This fitting joins a drone's folding arm to its frame; 400 a year. From the hinge axis at mid-height (x outboard, y into the frame, z up), the frame offers a knuckle of 6 mm radius with a bush whose ends lie at z ±7.25. A 5 mm post hangs from above on a countersunk M3 screw, and an 8 mm sprung sleeve pushes up from below. The arm, 22 mm square with a 19 mm bore 26 mm deep, points 36° from x toward -y and rises 1.5°. Its axis passes 4.5 mm in front of the hinge, and its end face is 17 mm out. Leads in a 9 mm sleeve come through it. Open, the fitting is clamped to the frame's face at y -6 by an M6 screw at x -31, which must stay captive and draw back 6 mm. The rotor pulls up to 26 N, 234 mm beyond the arm's end face, and the fitting must hold twice that, 52 N.

Fork, arm spigot and clamping tail meet within a few centimetres, so I mill them as one piece of 7075-T6.

The fork opens 14.9 mm over the 14.5 mm bush. Its upper cheek rests on the bush, and all the play lies at the lower one, where the sprung sleeve takes it up. The cheeks are 3.75 and 3.35 mm thick.

The arm is bonded over a spigot, 18.9 mm in diameter and 22 mm long, bored 9 mm for the leads. It sees 52 N x 234 mm = 12.2 N m, or about 19 MPa at its foot and 25 MPa at the cross-hole, which takes two M3 screws as well.

The tail is 7 mm thick and reaches to x -41. Its latch hole is 5.3 mm, widened to 6.8 mm for 6 mm from behind, so the M6 thread draws back into it but can't leave. Two M3 set screws bear on the frame and trim the arm's angle. Two M2.5 ones beyond the latch keep it from bending the tail.

CAD program (OpenSCAD, mm):

```openscad
// Arm root right.

$fn = 96;
eps = 0.01;

PIVOT_X = 52.5;
SWEEP = 36;
ARM_RISE = 1.5;
ARM_OFFSET = 4.5;  // from the pivot to the arm's axis
SEAM = 17;         // from the pivot to the root's seam
SINK_D = 6.72;
LEAD_IN = 0.3;
ARM_ROOT_W = 22;
ARM_SCREW_X = 6.5;
ROOT_H = 22;
CHEEK_R = 6.2;
ROOT_FRONT = -13;
TAIL_L = 41;
TAIL_FILLET = 3.2;
TAIL_NOTCH = [3, 2];
FORK = 14.9;
FORK_W = 24;
FORK_FLOOR = -9.5;
FORK_R = 3.2;
SPIGOT_D = 18.9;
SPIGOT_L = 22;
WIRE_BORE = 9;
WIRE_BORE_L = 33;
POST_D = 5;
BUSH_FLANGE_T = 0.5;
THRUST_D = 8;
KNUCKLE_R = 6;
KNUCKLE_H = 13.5;
LATCH_X = 21.5;
LATCH_TRAVEL = 6;
PLAY_SCREW = [37, 5.5];
SEAT_SCREWS = [[13.8, 0.5], [18, 7.4]];
STUD_BORE = 5.3;
STUD_ROOM = 6.8;
SIDES = [-1, 1];

TAIL_T = -KNUCKLE_R - ROOT_FRONT;
BUSH_END = KNUCKLE_H / 2 + BUSH_FLANGE_T;  // above and below the middle

function unit(v) = v / norm(v);
function xy(c) = [c[0], c[1]];

// The points of a corner at p, rounded between its neighbours.
function rounded(before, p, after, radius) =
    let (
        a = unit(before - p),
        b = unit(after - p),
        half = acos(a * b) / 2,
        centre = p + unit(a + b) * radius / sin(half),
        start = p + a * radius / tan(half) - centre,
        turn = sign(a[1] * b[0] - a[0] * b[1]) * (180 - 2 * half),
        first = atan2(start[1], start[0]),
        steps = ceil($fn * abs(turn) / 360)
    )
    [for (i = [0:steps]) centre + radius * [cos(first + turn * i / steps), sin(first + turn * i / steps)]];

// A face through corners [x, y] or [x, y, radius].
module outline(corners) {
    n = len(corners);
    polygon([for (k = [0:n - 1])
        each len(corners[k]) > 2
            ? rounded(xy(corners[(k + n - 1) % n]), xy(corners[k]), xy(corners[(k + 1) % n]), corners[k][2])
            : [corners[k]]]);
}

// The plane across the craft at y: x to the right, then up; it faces forward.
module across(y) {
    translate([0, y, 0]) rotate([90, 0, 0]) children();
}

// Looks up at a face at z; x stays, y turns round.
module under(z) {
    translate([0, 0, z]) rotate([180, 0, 0]) children();
}

// Looks forward at a face at y: -x, then up.
module behind(y) {
    translate([0, y, 0]) rotate([90, 0, 180]) children();
}

// A hole that goes down from z = 0; tip is the length of the drill's point.
module bore(d, depth, tip = 0) {
    rotate_extrude()
        polygon([[0, eps], [d / 2, eps], [d / 2, -depth], [0, -depth - tip]]);
}

// 90 degree countersink.
module sink(d = SINK_D) {
    translate([0, 0, -d / 2])
        cylinder(r1 = 0, r2 = d / 2 + eps, h = d / 2 + eps);
}

// A point of the root, from the pivot: along the arm, and toward its rear side.
function along_arm(along, aside) =
    [along * cos(SWEEP) + aside * sin(SWEEP), aside * cos(SWEEP) - along * sin(SWEEP)];

// The arm's own frame on the root: x outward along the arm.
module seam_place() {
    translate(along_arm(SEAM, -ARM_OFFSET))
        rotate([0, 0, -SWEEP])
            rotate([0, -ARM_RISE, 0])
                children();
}

// The seam's plane: z outward along the arm.
module seam() {
    seam_place() rotate([90, 0, 90]) children();
}

// Plan of the root: tail, flank, seam and the round cheek about the pivot; spare lengthens it along the arm.
module root_outline(spare = 0) {
    front = -ARM_OFFSET - ARM_ROOT_W / 2;
    back = ARM_ROOT_W / 2 - ARM_OFFSET;
    knee = (front - ROOT_FRONT * cos(SWEEP)) / sin(SWEEP);
    outline([
        [-TAIL_L, ROOT_FRONT, 1],
        [knee, ROOT_FRONT, 6],
        along_arm(SEAM + spare, front),
        along_arm(SEAM + spare, back),
        along_arm(CHEEK_R + 2, back),
        [-CHEEK_R, CHEEK_R / tan((90 - SWEEP) / 2), CHEEK_R],
        [-CHEEK_R, -KNUCKLE_R, TAIL_FILLET],
        [-TAIL_L, -KNUCKLE_R, 1]
    ]);
}

// The upper cheek lies on the bush's flange; the play is all at the lower one.
module fork_outline() {
    translate([-FORK_W / 2, BUSH_END - FORK])
        offset(r = FORK_R) offset(delta = -FORK_R)
            square([FORK_W, FORK]);
}

// Fork on the frame's knuckle, with a spigot for the arm and a tail that carries the latch.
module arm_root() {
    latch = LATCH_X - PIVOT_X;
    half = ROOT_H / 2;

    difference() {
        union() {
            difference() {
                linear_extrude(ROOT_H, center = true) root_outline(2);
                seam() translate([-ROOT_H, -ROOT_H, 0]) cube([2 * ROOT_H, 2 * ROOT_H, 5]);
            }
            seam() translate([0, 0, -1]) cylinder(d = SPIGOT_D, h = SPIGOT_L + 1);
        }

        across(2 * CHEEK_R) linear_extrude(2 * CHEEK_R - FORK_FLOOR) fork_outline();
        seam() translate([0, 0, SPIGOT_L]) bore(WIRE_BORE, WIRE_BORE_L, tip = 0.3 * WIRE_BORE);

        translate([0, 0, half]) {
            bore(POST_D, half);
            sink();
        }
        under(-half) {
            bore(THRUST_D, half);
            sink(THRUST_D + 2 * LEAD_IN);
        }

        across(ROOT_FRONT) translate([latch, 0, 0]) bore(STUD_BORE, TAIL_T + eps);
        behind(-KNUCKLE_R) translate([-latch, 0, 0]) bore(STUD_ROOM, LATCH_TRAVEL);
        translate([latch - TAIL_NOTCH[0] / 2, ROOT_FRONT - eps, half - TAIL_NOTCH[1]])
            cube([TAIL_NOTCH[0], TAIL_T + 2 * eps, TAIL_NOTCH[1] + eps]);

        // Two set screws in the tail bear on the frame's face and trim the arm's spread.
        across(ROOT_FRONT)
            for (side = SIDES)
                translate([PLAY_SCREW[0] - PIVOT_X, side * PLAY_SCREW[1], 0])
                    bore(3, TAIL_T + eps);

        // Two smaller ones are brought up to the frame's face on the latch's other side, so that it can't bend the tail.
        across(ROOT_FRONT)
            for (spot = SEAT_SCREWS)
                translate([spot[0] - PIVOT_X, spot[1], 0])
                    bore(2.5, TAIL_T + eps);

        seam_place() translate([ARM_SCREW_X, 0, SPIGOT_D / 2]) bore(3, SPIGOT_D + eps);
    }
}

arm_root();
```
